The coloured top of a toy quadcopter is what the customer sees first, and it includes the power button.

Interfaces, with x right, y to the nose, z up from the belly:

- Upper shell's deck: arched along y, radius 1,150 mm, crest z 27.5 at y 5. It has seats 3.4 mm across and 1.7 deep at (±9, -32) and (±12, 47), each with a 1.6 mm hole for a 1.4 x 5 mm screw from below.
- Tactile switch under an opening in the deck at (0, -7.5): top z 23.8, travel 0.25 mm, 1.6 N.
- No fastener may show from above.
- The button must not press the switch at rest, and must survive daily use.
- Glossy surface; 200,000 a year.

Gloss and colour come straight from a polished mould in ABS, so the cover needs no paint. It is a crowned skin 1 mm thick, with bevelled flanks and a lower edge that follows the deck's arch.

The button is a tongue in the same skin. A 0.6 mm slot frees an 11.4 mm disc on a neck 4.4 mm wide. A post under it stops 0.2 mm above the switch, so the full stroke is 0.2 + 0.25 = 0.45 mm. I put the post near the disc's free end, 11.9 mm from the neck's root, where the tongue moves most. It turns about 2°. Bent over a neck 2.6 mm long and 1 mm thick, that strains the plastic by under 1%. That sum leaves out the neck's four inside corners, two at its root and two at the disc. Left sharp, they would gather strain and daily presses could start a crack, so they are rounded by 0.5 mm, half the skin's thickness.

Four bosses, 3.2 mm across, drop into the deck's seats and take the screws from below in 1.1 mm pilot holes.

Whatever meets the 1 mm skin from below can leave a sink mark in the gloss; about 0.6 mm of thickness is the limit. A solid post would be 2.2 mm thick there, and a cross of 0.6 mm ribs still 0.85 mm where they meet. So the post is a tube, 2.5 mm across at its tip, with a wall of 0.6 mm at the root.

The bosses need walls of 1.1 mm for the screws' sake. On the plain skin, the plastic at their roots would be 1.3 mm thick. So the skin has a groove round each, 1 mm wide and 0.3 mm deep, on its underside. Their pilot holes run on until 0.7 mm of skin is left: 5.6 mm deep in the rear pair and 4.9 mm in the front pair. That brings the thickest spot down to 1.13 mm, close to the 1.09 mm that a 0.6 mm rib makes on the plain skin.

The part in FreeCAD (millimetres):

```python
"""Cover."""

import math
import FreeCAD as App
import Part
from FreeCAD import Vector

WALL = 1.0
RIB_DRAFT = math.tan(math.radians(0.6))
SMALL_PILOT = 1.1
SMALL_BOSS = 3.0
DECK_Y, DECK_Z, DECK_R = 5, 27.5, 1150  # crest and radius of the arched deck
CROWN_Y, CROWN_Z, CROWN_ALONG, CROWN_ACROSS = 3, 33, 540, 130
COVER = [(0, -56.4, 0), (15.4, -56.4, 5), (19.2, -22, 100), (23.7, 9.7, 1.5), (31.7, 17.5, 2), (30.5, 65.7, 14), (0, 73.6, 70)]
BEVEL_LOW_Z, BEVEL_HIGH_Z = 25, 34
BEVEL_LOW = [(0, -59, 0), (17.2, -59, 7), (21.9, -22, 100), (26.5, 8.7, 1.5), (35.2, 17, 4), (31.8, 66.7, 15), (0, 74.8, 70)]
BEVEL_HIGH = [(0, -44.8, 0), (8.4, -44.8, 0.5), (14, -22, 100), (18.8, 12, 1.5), (25.2, 19.5, 1), (23, 59, 9), (0, 64.5, 50)]
BUTTON_Y, BUTTON_D, BUTTON_NECK, BUTTON_ROOT_Y, BUTTON_SLOT = -11.5, 11.4, 4.4, -19.4, 0.6
COVER_SCREWS, COVER_SPIGOT = [(9, -32), (12, 47)], 1.7
NECK_ROUND = 0.5  # at the neck's four inside corners, against cracks
ROOT_SKIN, GROOVE = 0.7, 1.0  # against sink marks: the skin left over cored holes and in the groove round each boss, and the groove's width
BOARD_Z = 18
BOARD_THICK = 0.8
BOARD_TOP = BOARD_Z + BOARD_THICK
SWITCH_Y = BUTTON_Y + 4
SWITCH_HEIGHT = 5
SWITCH_GAP = 0.2


def both(places):
    return [(side * x, y) for x, y in places for side in (-1, 1)]


def whole(half):
    """The closed outline of a symmetric half."""
    return [c for c in half if c[0] or c[2]] + [(-x, y, r) for x, y, r in reversed(half) if x]


def line(a, b):
    return Part.LineSegment(a, b).toShape()


def arc(a, b, c):
    return Part.Arc(a, b, c).toShape()


def outline(corners, inset=0, z=0):
    """The wire through the corners, moved inward by inset, at height z."""
    points, bends = [Vector(x, y, z) for x, y, _ in corners], []
    for k, p in enumerate(points):
        come, go = (p - points[k - 1]).normalize(), (points[(k + 1) % len(points)] - p).normalize()
        turn, middle = math.atan2(come.cross(go).z, come.dot(go)), Vector(0, 0, 1).cross(come + go).normalize()
        p, side = p + middle * (inset / math.cos(turn / 2)), math.copysign(1, turn)
        r = corners[k][2] and max(corners[k][2] - side * inset, 0.2)
        reach = r * math.tan(abs(turn) / 2)
        bends.append((p - come * reach, p + middle * (side * r * (1 / math.cos(turn / 2) - 1)), p + go * reach, r))
    edges = []
    for before, (a, b, c, r) in zip(bends[-1:] + bends, bends):
        edges += [line(before[2], a)] + ([arc(a, b, c)] if r else [])
    return Part.Wire(edges)


def post(place, d, tip, root):
    """A drafted boss or cored hole, d across at its tip."""
    height = abs(root - tip)
    return Part.makeCone(d / 2, d / 2 + RIB_DRAFT * height, height, Vector(*place, tip), Vector(0, 0, math.copysign(1, root - tip)))


def hole(place, d, z0, z1):
    return Part.makeCylinder(d / 2, z1 - z0, Vector(*place, z0))


def deck_z(y):
    return DECK_Z - DECK_R + math.sqrt(DECK_R ** 2 - (y - DECK_Y) ** 2)


def crown_z(x, y):
    return CROWN_Z - x * x / (2 * CROWN_ACROSS) - (y - CROWN_Y) ** 2 / (2 * CROWN_ALONG)


def under_deck():
    a, b, c = [Vector(-80, y, deck_z(y)) for y in (-100, DECK_Y, 100)]
    d, e = Vector(-80, c.y, 0), Vector(-80, a.y, 0)
    side = Part.Wire([arc(a, b, c), line(c, d), line(d, e), line(e, a)])
    return Part.Face(side).extrude(Vector(160, 0, 0))


def cover_form(w):
    """The cover's outside (w = 0), or what lies w inside it."""
    sections = []
    for y in range(-65, 86, 30):
        a, b, c = [Vector(x, y, crown_z(x, y) - w) for x in (-40, 0, 40)]
        d, e = Vector(40, y, 15), Vector(-40, y, 15)
        crown = Part.BezierCurve()
        crown.setPoles([a, b * 2 - (a + c) * 0.5, c])
        sections.append(Part.Wire([crown.toShape(), line(c, d), line(d, e), line(e, a)]))
    bevel = Part.makeLoft([outline(whole(BEVEL_LOW), 1.5 * w, BEVEL_LOW_Z), outline(whole(BEVEL_HIGH), 1.5 * w, BEVEL_HIGH_Z)], True, True)
    form = bevel.common(Part.makeLoft(sections, True, False, False, 8))
    return form.common(Part.Face(outline(whole(COVER), w, 20)).extrude(Vector(0, 0, 15)))


def make_keyhole():
    """The slot round the button and its neck."""
    z = DECK_Z + 1
    radius, neck = BUTTON_D / 2, BUTTON_NECK / 2
    outer_r, outer_x = radius + BUTTON_SLOT, neck + BUTTON_SLOT
    outer_y = BUTTON_Y - math.sqrt(outer_r ** 2 - outer_x ** 2)
    # centre of the round between neck and button, and where it meets the button
    round_x = neck + NECK_ROUND
    drop = math.sqrt((radius + NECK_ROUND) ** 2 - round_x ** 2)
    share = radius / (radius + NECK_ROUND)
    meet_x, meet_y = round_x * share, BUTTON_Y - drop * share
    bulge = NECK_ROUND * (1 - math.sqrt(0.5))

    outer = arc(Vector(-outer_x, outer_y, z), Vector(0, BUTTON_Y + outer_r, z), Vector(outer_x, outer_y, z))
    inner = arc(Vector(meet_x, meet_y, z), Vector(0, BUTTON_Y + radius, z), Vector(-meet_x, meet_y, z))
    ends = []
    for side in (-1, 1):
        a = Vector(side * outer_x, outer_y, z)
        b = Vector(side * outer_x, BUTTON_ROOT_Y, z)
        c = Vector(side * round_x, BUTTON_ROOT_Y, z)
        d = Vector(side * (neck + bulge), BUTTON_ROOT_Y + bulge, z)
        e = Vector(side * neck, BUTTON_ROOT_Y + NECK_ROUND, z)
        f = Vector(side * neck, BUTTON_Y - drop, z)
        h = Vector(side * meet_x, meet_y, z)
        centre = Vector(side * round_x, BUTTON_Y - drop, z)
        g = centre + ((f - centre) + (h - centre)).normalize() * NECK_ROUND
        ends.append([line(a, b), line(b, c), arc(c, d, e), line(e, f), arc(f, g, h)])
    left, right = ends
    return Part.Face(Part.Wire([outer] + right + [inner] + left[::-1])).extrude(Vector(0, 0, 6))


def make_cover():
    # the grooves follow the crown; the bosses fill their middles
    skin = cover_form(ROOT_SKIN)
    grooves = [hole(place, SMALL_BOSS + 0.3 + 2 * GROOVE, DECK_Z, CROWN_Z).common(skin) for place in both(COVER_SCREWS)]

    cover = cover_form(0).cut(cover_form(WALL))
    cover = cover.cut(under_deck())
    cover = cover.cut(make_keyhole())
    tip, top = BOARD_TOP + SWITCH_HEIGHT + SWITCH_GAP, crown_z(0, SWITCH_Y)
    cover = cover.fuse(post((0, SWITCH_Y), 2.5, tip, top - WALL / 2))  # presses the switch
    cover = cover.cut(post((0, SWITCH_Y), 1.5, top - ROOT_SKIN, tip))  # leaves a wall of 0.6 at the root
    for groove in grooves:
        cover = cover.cut(groove)
    for x, y in both(COVER_SCREWS):
        z = deck_z(y) - COVER_SPIGOT
        cover = cover.fuse(post((x, y), SMALL_BOSS + 0.2, z, crown_z(x, y) - ROOT_SKIN / 2))
        cover = cover.cut(hole((x, y), SMALL_PILOT, z, crown_z(x, y) - ROOT_SKIN))
    return cover.removeSplitter()


result = make_cover()
Part.show(result)
```
